In a robot's large joints this ring sits between the housing and the fixed toothed ring of a strain-wave gear. Datum is the housing's seat face. Ahead of it, in a 100 mm bore, the outer ring of the output bearing ends 3.5 mm deep, with a 0.5 mm shim on it, and must be clamped. The toothed ring's face lies 31.5 mm behind the datum; its pilot, 106 mm in diameter and 2 mm long, must be centred closely. A flexing cup of 102 mm turns inside from 6.5 mm behind the datum on, and a 78 mm disc ahead of it. Sixteen M5 screws on a 116 mm circle clamp the stack with 6.7 to 9.3 kN each, and four 5 mm pins on that circle clock it. Peak torque is 800 Nm. The gear runs in grease, but the clamped faces are put together dry. The housing leaves 127 mm of room. Yearly: 240.

Friction under the screws carries the torque. At the toothed ring's face it holds 16 x 6,700 N x 0.15 x 0.058 m = 933 Nm, above the 800 Nm peak; at the housing it holds less, since the nose takes part of the force at a smaller radius. The faces must be free of grease: at 0.1 they would hold only 622 Nm. So the part is a stiff, flat-faced ring in the clamped stack. At the highest preload it is pressed with about 47 MPa, which 6061-T6 bears easily.

It is turned from hollow bar, 126 mm outside. A nose of 99.99 mm enters the housing's bore and reaches 3.01 mm past the seat face. That is 0.01 mm more than the shim leaves, so the bearing is nipped, but not too hard. Bearing rings, nose and housing together give only about 0.001 mm for every 4 kN, so a nip of 0.04 mm would take some 160 kN, and the screws may give no more than 107 kN. The seat face would then stay open, and the nose would carry the torque at a radius of 48 mm: 107,200 N x 0.15 x 0.048 m = 772 Nm, 28 Nm too little. The nip of 0.01 mm takes about 40 kN, and friction holds 67,200 N x 0.15 x 0.058 m + 40,000 N x 0.15 x 0.048 m = 873 Nm. The shim is picked to the measured rings, bore and nose, so that the nip is 0.01 mm and never over 0.02 mm, where friction still holds 27,200 N x 0.15 x 0.058 m + 80,000 N x 0.15 x 0.048 m = 813 Nm. The rear bore is 106 mm: it centres the toothed ring on its pilot and leaves the cup 2 mm all round. It starts 1 mm before the cup does. In front the bore narrows to 92 mm, which gives the nose a 4 mm wall, with a pressing face 3.3 mm wide between its chamfers, and still clears the disc.

The 10 mm wall holds sixteen 5.5 mm holes. The four pin holes are reamed to 5 mm, so the pins are held here and reach out to both sides.

CAD program (build123d, mm):

```python
"""Gear case 40. Holds the crossed-roller bearing's outer ring and centres the circular spline. Its pins reach into spline and housing.

The housing's seat face lies at z = -42.5; the bearing is toward +Z, the circular spline toward -Z."""

import math
from dataclasses import dataclass
from build123d import *

CLOSE_SLIP = 0.01  # off a pilot that centres a gear or an encoder ring
NIP = 0.01  # on the crossed-roller bearing's outer ring; a shim is picked to the measured parts, since 0.04 would hold the seat face open
CLEARANCE = {2: 2.4, 3: 3.4, 4: 4.5, 5: 5.5, 6: 6.6, 8: 9, 10: 11}
DRILL_POINT = 140
ROLLER_W, SHIM_T = 13, 0.5  # crossed-roller bearing
PILOT, CASE_PILOT = 2, 3
SHAFT_D = 30
SHAFT_NOSE = 4
BALL = ("6806", SHAFT_D, 42, 7, 33.8)  # name, bore, outside, width, over the inner ring
WIRE_TUBE_SEAT = 12
MOTOR_SEAL = (SHAFT_D, 37, 4)
SPRING_ROOM = 1
BRAKE_FLANGE_T = 3
ENCODER_T = 4
ENCODER_GAP = 0.5
READ_HEAD = (7, 8, 3.5)
ENCODER_CLEAR = READ_HEAD[2] + ENCODER_GAP
BOARD_T = 1.6
BRIDGE_H = 15


@dataclass(frozen=True)
class Drive:
    """One size of joint drive. Depths run from z = 0 toward -Z."""

    size: int  # of the strain-wave gear
    ratio: int
    roller_bore: float
    rollers: int
    roller_at: float
    gear_d: float
    gear_pilot: float
    spline_w: float
    tie: tuple  # thread, length
    ties: int
    tie_circle: float
    pin: tuple  # diameter, length
    pins: int
    cup_d: float
    cup_l: float
    wave_w: float
    boss: tuple  # diameter, thickness
    nose_d: float
    disc_t: float
    cup_screw: tuple
    cup_screws: int
    cup_circle: float
    flange_t: float
    can_d: float
    stator: tuple  # outside, bore, length
    rotor_bore: float
    plate_screw: tuple
    brake_l: float
    motor_nm: float
    nm_per_amp: float
    brake_nm: float
    rating: tuple  # N m rated, N m peak, degrees a second
    grams: tuple  # bearing, flexspline, circular spline, wave generator, stator, rotor, brake

    roller_d = property(lambda s: s.roller_bore + 30)
    land_d = property(lambda s: s.roller_bore + 8)
    seal_d = property(lambda s: s.roller_d - 8)
    roller_end = property(lambda s: s.roller_at + s.rollers * ROLLER_W)
    seat_at = property(lambda s: s.roller_end + SHIM_T + CASE_PILOT)
    cup_at = property(lambda s: s.roller_end + s.disc_t)
    nose_end = property(lambda s: s.cup_at + s.boss[1])
    cup_end = property(lambda s: s.cup_at + s.cup_l)
    wave_at = property(lambda s: s.cup_end - s.wave_w)
    shaft_at = property(lambda s: s.wave_at - SHAFT_NOSE)
    spline_at = property(lambda s: s.cup_end - s.spline_w + PILOT)
    carrier_at = property(lambda s: s.cup_end - PILOT)
    pin_at = property(lambda s: (s.seat_at + s.spline_at - s.pin[1]) / 2)
    web_at = property(lambda s: s.cup_end + 1.5)
    front_ball_at = property(lambda s: s.web_at + MOTOR_SEAL[2] + 1)
    stator_at = property(lambda s: s.front_ball_at + BALL[3] + 1)
    stator_end = property(lambda s: s.stator_at + s.stator[2])
    rear_ball_at = property(lambda s: s.stator_end + 1)
    lead_at = property(lambda s: s.stator_end - 5)
    lamp_at = property(lambda s: s.carrier_at + s.flange_t + s.tie[0] + 1)
    plate_at = property(lambda s: s.rear_ball_at + PILOT)
    plate_circle = property(lambda s: (s.can_d + s.stator[0]) / 2)
    brake_at = property(lambda s: s.rear_ball_at + BALL[3] + SPRING_ROOM + 2.5)
    encoder_at = property(lambda s: s.brake_at + s.brake_l + 1)
    board_at = property(lambda s: s.encoder_at + ENCODER_T + ENCODER_CLEAR)
    board_top = property(lambda s: s.board_at + BOARD_T)
    spacer_l = property(lambda s: s.board_at - s.brake_at - BRAKE_FLANGE_T)
    tube_at = property(lambda s: s.nose_end - WIRE_TUBE_SEAT)
    tube_shoulder = property(lambda s: s.board_top + ENCODER_CLEAR)
    tube_end = property(lambda s: s.board_top + BRIDGE_H)


LARGE = Drive(size=40, ratio=160, roller_bore=70, rollers=2, roller_at=13, gear_d=126, gear_pilot=106, spline_w=25, tie=(5, 80), ties=16, tie_circle=116, pin=(5, 50), pins=4,
              cup_d=102, cup_l=50, wave_w=17, boss=(68, 9), nose_d=32, disc_t=8, cup_screw=(10, 30), cup_screws=8, cup_circle=52,
              flange_t=14, can_d=106, stator=(94, 60, 44), rotor_bore=44, plate_screw=(3, 20), brake_l=24,
              motor_nm=3.7, nm_per_amp=0.165, brake_nm=3.5, rating=(440, 800, 90), grams=(350, 300, 750, 600, 1050, 300, 380))


@dataclass(frozen=True)
class Holes:
    """Like holes. Each place lies on the face, its Z pointing out of the work."""

    places: tuple
    d: float
    depth: float
    thread: float = 0
    thread_depth: float = 0
    pitch: float = 0
    sink: float = 0
    seat: tuple = ()  # counterbore: diameter, depth
    reamed: bool = False
    through: bool = False

    def tool(self):
        mouth = self.thread or self.d
        steps = [(self.seat[0], 1), (self.seat[0], -self.seat[1]), (mouth, -self.seat[1])] if self.seat else [(mouth, 1)]
        if self.sink:
            steps = [(self.sink + 2, 1), (mouth, (mouth - self.sink) / 2)]
        if self.through:
            steps += [(mouth, -self.depth - 1), (0, -self.depth - 1)]
        else:
            point = self.d / 2 / math.tan(math.radians(DRILL_POINT / 2))
            steps += [(mouth, -self.thread_depth), (self.d, -self.thread_depth)] * bool(self.thread) + [(self.d, -self.depth), (0, -self.depth - point)]
        return Solid.revolve(Face(Wire.make_polygon([(d / 2, 0, z) for d, z in [(0, 1), *steps]])), 360, Axis.Z)


def drilled(places, d, wall, **more):
    return Holes(tuple(places), d, wall, through=True, **more)


def drill(*sets):
    """Cuts the holes into the part that is being built."""
    for holes in sets:
        tool = holes.tool()
        add([tool.moved(place) for place in holes.places], mode=Mode.SUBTRACT, clean=False)


DOWN = Rot(180, 0, 0)


def circle_of(d, count, z, facing=1, first=None):
    """Places on a bolt circle, the first half a pitch from X."""
    first = 180 / count if first is None else first
    return [Rot(0, 0, first + k * 360 / count) * Pos(d / 2, 0, z) * (DOWN if facing < 0 else Pos()) for k in range(count)]


def outline(corners):
    """A sketch through corners (x, y). A third value rounds the corner, or chamfers it if negative."""
    with BuildSketch() as sketch:
        with BuildLine():
            Polyline(*[c[:2] for c in corners], close=True)
        make_face()
        for x, y, size in (c for c in corners if len(c) > 2):
            corner = sketch.vertices().sort_by_distance((x, y, 0))[0]
            fillet(corner, size) if size > 0 else chamfer(corner, -size)
    return sketch.face()


def half_section(*corners):
    """The sketch that a round piece is revolved from, through corners (diameter, z)."""
    return Plane.XZ * outline([(c[0] / 2, *c[1:]) for c in corners])


def round_piece(section, *holes):
    with BuildPart() as piece:
        revolve(section, Axis.Z)
        drill(*holes)
    return piece.part


def pin_places(s, depth):
    return circle_of(s.tie_circle, s.pins, -depth, -1, first=0)


def tie_clearance(s, start, end):
    return drilled(circle_of(s.tie_circle, s.ties, -end, -1), CLEARANCE[s.tie[0]], end - start)


def gear_case_section(s):
    nose, pilot, step = s.roller_end + SHIM_T - NIP, s.roller_d - CLOSE_SLIP, s.cup_at + (1 if s.gear_pilot > s.seal_d else 7)
    return half_section((s.seal_d, -nose, -0.3), (pilot, -nose, -0.4), (pilot, -s.seat_at), (s.gear_d, -s.seat_at, -0.5),
                        (s.gear_d, -s.spline_at, -0.5), (s.gear_pilot, -s.spline_at, -0.4), (s.gear_pilot, -step), (s.seal_d, -step))


def gear_case_holes(s):
    return tie_clearance(s, s.seat_at, s.spline_at), drilled(pin_places(s, s.spline_at), s.pin[0], s.spline_at - s.seat_at, reamed=True)


s = LARGE

result = round_piece(gear_case_section(s), *gear_case_holes(s))
```
